A warming rack inside a barbecue's lid is a grid of 3 mm wires, 115 mm from front to rear. It hangs by its two outermost wires, whose centres are 396 mm apart, and 17 more lie between them at 22 mm pitch. Two long members, one near the front and one near the rear, must join all 19 from below and carry them across the span; design that member. The legs of the wire stay that holds the rack's front leave 408 mm between them. The rack bears 15 N of food, which may all stand over the middle of one member, at about 220 °C. Two to a rack makes 100,000 a year.

The member is a beam 396 mm long, and bending sets its size. With 15 N at the middle, the moment is 15 x 396 / 4 = 1,485 Nmm. A 4 mm wire would reach 236 MPa, which is the yield of S235 steel. A 5 mm wire reaches 121 MPa and sags 3 mm, so I use 5 mm.

It is plain straight wire, cut from coil. Round wire suits the joint: where it crosses the thinner wires they touch at a point, and resistance welding sinks them slightly into each other. All 19 crossings can be welded without a hole or a notch. The rack is enamelled after welding, which covers the joints too.

The length is 402 mm. That leaves 1.5 mm beyond each outer wire, so the last weld isn't at a cut end, and 3 mm to the stay's leg on either side.

The model, in CadQuery:

```python
"""Rack tie."""

import cadquery as cq

BAR_PITCH = 22
RACK_BARS = 17
RACK_WIRE = 3
TIE_D = 5
RACK_X = (RACK_BARS + 1) * BAR_PITCH / 2

rack_tie = cq.Workplane("YZ").circle(TIE_D / 2).extrude(RACK_X + RACK_WIRE, both=True)

result = rack_tie
```
